The support on which a 5.4 kg mist cannon tilts above its turntable. Datum: pan axis at the turntable's top; x along the cannon, z up.

- Turntable: 132 mm across; M5 screws, four on a 118 mm circle and eight on a 65 mm circle.
- A slip-ring rotor, 42 mm with flats 38 mm apart facing ±x, rises 6 mm through it and must turn with the yoke.
- Cannon cradle: outer faces at y = ±56. It tilts on a 12 mm shaft at x = −135, z = 97.
- Tilt actuator: 12 mm cross shaft at x = 120, z = 32; 500 N along x.
- An 8 mm hose and an 8 mm harness leave sideways, one each side, through grommets for 12 mm holes. The harness leaves on the right, at −y, where an M5 screw at x = −110, z = 58 holds its clip to the outside.
- Someone may push the muzzle, 580 mm ahead of the tilt shaft, sideways with 50 N.
- Rain and spray. 60 a year.

Both shafts need support on either side of the cannon, so I fold a U from one 5 mm aluminium sheet. 5052-H32 takes the 7 mm bend radius; a hard 6061-T6 sheet would risk cracking there.

The cheeks' inner faces stand at ±62 mm, which leaves 6 mm a side for bush flanges and spacers. The side push twists the cannon with 50 × 0.58 = 29 N m. The cheeks take that as a pair of about 225 N forces, one forward and one back. The actuator presses each 12 mm hole with 250/(12 × 5) = 4 MPa.

The floor ends at the turntable's front edge, x = 66, and only the cheeks run on as arms to the actuator's shaft. Windows lighten them. An opening with two flats drives the rotor. The shaft holes are reamed after bending, because the bends' scatter would leave them out of line.

The part in CadQuery (millimetres):

```python
"""Yoke."""

import math
import cadquery as cq

CLEAR = {3: 3.4, 4: 4.5, 5: 5.5, 6: 6.6, 8: 9, 10: 10.5}  # clearance holes
THICK = 5
EDGE_BREAK = 0.3  # brushed onto the cut edges that hands meet, on pieces too large to tumble
PIN_D = 12
GROMMET_HOLE = 12
SLEW_PCD = (65, 105)
TABLE_PCD = 118
ROTOR_D = 42
ROTOR_FLATS = 38
YOKE_HALF = 62
YOKE_REAR = -196
YOKE_FRONT = 66
TILT_AT = (-135, 97)
ANCHOR_AT = (120, 32)
YOKE_T, YOKE_BEND, YOKE_SLOT = THICK, 7, ((-128, 44), (-166, 52))
YOKE_GROMMET, YOKE_CLIP = (2, 30), (-110, 58)  # for tube and harness
YOKE_CHEEK = [(YOKE_FRONT, 15, 2), (172, 15, 4), (172, 24, 6), (120, 50, 10), (-30, 64, 20), (-118, 118, 16), (-160, 114, 16), (YOKE_REAR, 44, 10)]
YOKE_WINDOWS = [[(150, 21, 2), (138, 33, 2), (138, 21, 2)], [(102, 21, 3), (102, 43, 3), (66, 21, 3)], [(88, 44, 3), (30, 50, 3), (50, 23, 3)], [(19, 50, 3), (17, 24, 3), (39, 24, 3)],
                [(-13, 48, 3), (-42, 24, 3), (-13, 24, 3)]]


def outline(points):
    """A left cheek piece through (x, z) corners; a third number rounds the corner."""
    piece = (
        cq.Workplane("XZ", origin=(0, YOKE_HALF + YOKE_T, 0))
        .polyline([p[:2] for p in points])
        .close()
        .extrude(YOKE_T)
    )
    for x, z, r in (p for p in points if len(p) > 2):
        corner = cq.selectors.NearestToPointSelector((x, YOKE_HALF + YOKE_T / 2, z))
        piece = piece.edges(corner).fillet(r)
    return piece


def make_cheek(root):
    cheek = outline([(YOKE_FRONT, root), *YOKE_CHEEK, (YOKE_REAR, root)])
    for window in YOKE_WINDOWS:
        cheek = cheek.cut(outline(window))
    (x0, z0), (x1, z1) = YOKE_SLOT
    return (
        cheek
        .pushPoints([((x0 + x1) / 2, (z0 + z1) / 2)])
        .slot2D(math.dist(*YOKE_SLOT) + YOKE_T, YOKE_T, math.degrees(math.atan2(z1 - z0, x1 - x0)))
        .cutThruAll()
        .pushPoints([TILT_AT, ANCHOR_AT])
        .circle((PIN_D + 0.1) / 2)
        .cutThruAll()
        .pushPoints([YOKE_GROMMET])
        .circle(GROMMET_HOLE / 2)
        .cutThruAll()
    )


def make_yoke(edge=EDGE_BREAK):
    half, root = YOKE_HALF - YOKE_BEND, YOKE_T + YOKE_BEND
    length = YOKE_FRONT - YOKE_REAR
    k = math.sqrt(0.5)

    # half of the base with its bend, then the cheek above it
    yoke = (
        cq.Workplane("YZ", origin=(YOKE_REAR, 0, 0))
        .moveTo(0, 0)
        .lineTo(half, 0)
        .threePointArc((half + root * k, root - root * k), (half + root, root))
        .lineTo(YOKE_HALF, root)
        .threePointArc((half + YOKE_BEND * k, root - YOKE_BEND * k), (half, YOKE_T))
        .lineTo(0, YOKE_T)
        .close()
        .extrude(length)
        .union(make_cheek(root))
        .mirror("XZ", union=True)
    )

    drive = (
        cq.Workplane("XY")
        .circle(ROTOR_D / 2 + 0.5)
        .extrude(YOKE_T)
        .intersect(cq.Workplane("XY").rect(ROTOR_FLATS + 0.8, 2 * ROTOR_D).extrude(YOKE_T))
    )
    table_screws = cq.Workplane("XY").polarArray(TABLE_PCD / 2, 45, 360, 4).circle(CLEAR[5] / 2).extrude(YOKE_T)
    slew_screws = cq.Workplane("XY").polarArray(SLEW_PCD[0] / 2, 22.5, 360, 8).circle(CLEAR[5] / 2).extrude(YOKE_T)
    clip = cq.Workplane("XZ", origin=(0, -YOKE_HALF, 0)).pushPoints([YOKE_CLIP]).circle(5 / 2).extrude(YOKE_T)
    yoke = yoke.cut(drive).cut(table_screws).cut(slew_screws).cut(clip)

    # outline, windows and slots on both faces; round holes stay as cut
    def is_cut(e):
        across_or_bend = e.geomType() == "LINE" and any(
            math.isclose(e.Length(), size, abs_tol=1e-4) for size in (YOKE_T, length)
        )
        return not across_or_bend and not e.IsClosed()

    return yoke.edges().filter(is_cut).chamfer(edge)


result = make_yoke()
```
